Design the earth pin for the male end of a 16 A cord. The pins stand in a recess 20 mm deep; use its floor as datum.

The line and neutral pins stand 15 mm out of the floor. Earth must connect at least 2 mm before them, yet stay inside the recess. The pin is flat, 6 x 2 mm, and enters a slot of 7 x 2.5 mm that may be 1 mm out of line and flares by 0.8 mm. Two spring arms then grip its broad faces.

Behind the floor the pin is held in rigid plastic, 6 mm deep, which is moulded round it. Pushing and pulling load it with up to 17 N, and it must not shift. Beyond the plastic it takes a stranded 1.5 mm² copper core, bared for 6 mm; keep the joint within 14 mm of the floor. In a fault it carries the full current, so stay below 5 A/mm². We use 300,000 a year.

Standing 18 mm out, the pin leads the others by 3 mm and still ends 2 mm inside the recess.

It is brass, cold-formed from 3.9 mm wire. That wire has the same 12 mm² section as the flat, so almost nothing is cut away. Nickel plating protects the sliding faces. The tip tapers to 4.8 x 1.4 mm, which together with the slot's flare finds the slot from about 1.3 mm aside.

Three millimetres behind the floor the flat becomes a round barrel of 3.4 mm. The flat is wider than the barrel and the barrel is thicker than the flat, so plastic moulded round the step holds the pin both ways. The smaller shoulder has about 2.7 mm², and 17 N puts 6 MPa on it.

The barrel's end is bored 1.8 mm wide and 5 mm deep and needs no seam. Pressed to a 3 mm hexagon, it squeezes the strands tight and leaves about 6.6 mm² of brass, or 2.4 A/mm² at 16 A.

The model, in CadQuery:

```python
"""Earth blade. A flat pin with a tapered tip that stands 18 mm out of the floor. Its shoulders lock it in the plastic moulded round it, and its barrel is crimped to a hexagon.

x runs back from the mouth of the recess, so the floor is at x = 20.
"""

import math

import cadquery as cq

RECESS_L = 20
BLADE_W = 6
BLADE_T = 2
EARTH_OUT = 18
CRIMPED_D = 1.25  # a crimp squeezes the 1.5 mm2 of strands by a sixth
CRIMP_X = 27.5
CRIMP_L = 5
TIP_L, TIP_W, TIP_T, BLADE_CORNER_D = 1.5, 4.8, 1.4, 6.2  # the tip's taper, and the size across the rounded corners
SHOULDER_X, BARREL_D, BARREL_BORE, CRIMP_AF = 23, 3.4, 1.8, 3


def blade_profile(out):
    """x and radius of the round form that the die's flats cut down to a blade, with the barrel and its bore."""
    tip, end = RECESS_L - out, CRIMP_X + CRIMP_L
    return [(tip, 0), (tip, TIP_W / 2), (tip + TIP_L, BLADE_CORNER_D / 2), (SHOULDER_X, BLADE_CORNER_D / 2), (SHOULDER_X, BARREL_D / 2),
            (end, BARREL_D / 2), (end, BARREL_BORE / 2), (CRIMP_X, BARREL_BORE / 2), (CRIMP_X, 0)]


out = EARTH_OUT
crimped = True

tip = RECESS_L - out
side = [(tip, TIP_T / 2), (tip + TIP_L / 2, BLADE_T / 2), (SHOULDER_X, BLADE_T / 2), (SHOULDER_X, BARREL_D), (CRIMP_X + CRIMP_L * (not crimped), BARREL_D)]
flats = (
    cq.Workplane("XZ")
    .polyline(side + [(x, -z) for x, z in side[::-1]])
    .close()
    .extrude(BLADE_W / 2, both=True)
)
part = (
    cq.Workplane("XY")
    .polyline(blade_profile(out))
    .close()
    .revolve(360, (0, 0), (1, 0))
    .intersect(flats)
)
if crimped:
    crimp = (
        cq.Workplane("YZ", origin=(CRIMP_X, 0, 0))
        .polygon(6, CRIMP_AF / math.cos(math.pi / 6))
        .circle(CRIMPED_D / 2)
        .extrude(CRIMP_L)
    )
    part = part.union(crimp)

result = part
```
